- Plain bearing for the rod end of a grab's cylinder. Two are used in each eye, one from each end.
- The eye is a steel tube, 92 mm long and 54 mm outside, with a 34 mm bore. A grease hole for an M6 nipple enters at mid-length.
- The pin is 29.95 mm in diameter and does not turn.
- Steel bosses face the eye on both sides, 51 mm from its middle. Side play should be 1 mm at each.
- The cylinder's rod, 35 mm in diameter, joins the eye at mid-length and pushes with 62 kN.
- Motion: rocking through about 7°, at every bite.
- Swarf and wet grit all round. Grease is renewed by gun.
- 600 a year.

With only 7° of rocking, the same small patch carries every bite, and grease won't spread by itself. Phosphor bronze tolerates that, provided grease is led into the loaded side. A spiral groove, 2 mm wide and 0.6 mm deep, does so from the inner end. It stops in a ring groove 7.5 mm from the outer face, where fresh grease forms a barrier to grit.

The bush reaches 42 mm into the eye, so the pair leaves 8 mm at the middle for the grease hole. That puts bronze under the rod, where the push arrives. With grooves and chamfers taken off, the pressure is about 30 MPa.

The flange is 46 mm across and 4 mm thick. It fills 4 of the 5 mm beside the eye, which leaves 1 mm of play, and it takes the side thrust.

The outside is turned 0.07 mm over the seat, with a 2 mm lead-in. The bore is turned to 30.1 mm, since pressing closes it by about 0.06 mm. That leaves 0.09 mm on the pin.

The model, in CadQuery:

```python
"""Eye bush."""

import math
import cadquery as cq

BUSH_PRESS, BUSH_EASE = 0.07, 0.1  # a bush's bore is turned wide, and closes by 0.06 as it is pressed in
LEAD_IN = 1
PRESS_LEAD = (0.5, 2)  # radial and axial size of the lead-in of a pressed bush
ROD_PIN_D = 30
EYE_BORE = 34
EYE_BUSH = dict(bore=ROD_PIN_D, seat=EYE_BORE, long=42, flange_d=46, flange=4)  # the pair reaches in under the rod
SPIRAL_W, SPIRAL_DEEP, SPIRAL_LEAD = 2, 0.6, 12  # grease groove in every bush
GREASE_RING_W, GREASE_RING_DEEP, GREASE_RING_IN = 3, 0.8, 7.5  # where it ends, short of the outer face


def turned(profile):
    """A solid of revolution about z from its (radius, z) corners."""
    return cq.Workplane("XZ").polyline(profile).close().revolve(360, (0, 0, 0), (0, 1, 0))


def groove(d, floor_d, low, width):
    return [(d / 2, low), (floor_d / 2, low), (floor_d / 2, low + width), (d / 2, low + width)]


def bore_profile(bore, low, high):
    r = bore / 2
    return [(r + LEAD_IN, high), (r, high - LEAD_IN), (r, low + LEAD_IN), (r + LEAD_IN, low)]


def bush_outside(seat, long, flange_d, flange, **_):
    """The flange takes the side thrust; its underside is z = 0."""
    r = (seat + BUSH_PRESS) / 2
    return [(r - PRESS_LEAD[0], -long), (r, PRESS_LEAD[1] - long), (r, 0), (flange_d / 2, 0), (flange_d / 2, flange - LEAD_IN / 2), (flange_d / 2 - LEAD_IN / 2, flange)]


def spiral(size):
    """Where the grease groove ends, and how many turns bring it there from outside the inner end."""
    end = size["flange"] - GREASE_RING_IN
    return end, math.ceil((end + size["long"] + SPIRAL_W) / SPIRAL_LEAD)


size = EYE_BUSH

bore, (end, turns) = size["bore"] + BUSH_EASE, spiral(size)
path = cq.Wire.makeHelix(SPIRAL_LEAD, SPIRAL_LEAD, bore / 2)
one_turn = (
    cq.Workplane("XZ")
    .center(bore / 2, 0)
    .rect(2 * SPIRAL_DEEP, SPIRAL_W)
    .sweep(path, isFrenet=True)
)
inside = bore_profile(bore, -size["long"], size["flange"])
ring = groove(bore, bore + 2 * GREASE_RING_DEEP, end - GREASE_RING_W / 2, GREASE_RING_W)
part = turned(bush_outside(**size) + inside[:2] + ring[::-1] + inside[2:])
for k in range(turns):
    part = part.cut(one_turn.translate((0, 0, end - (k + 1) * SPIRAL_LEAD)))

result = part
```
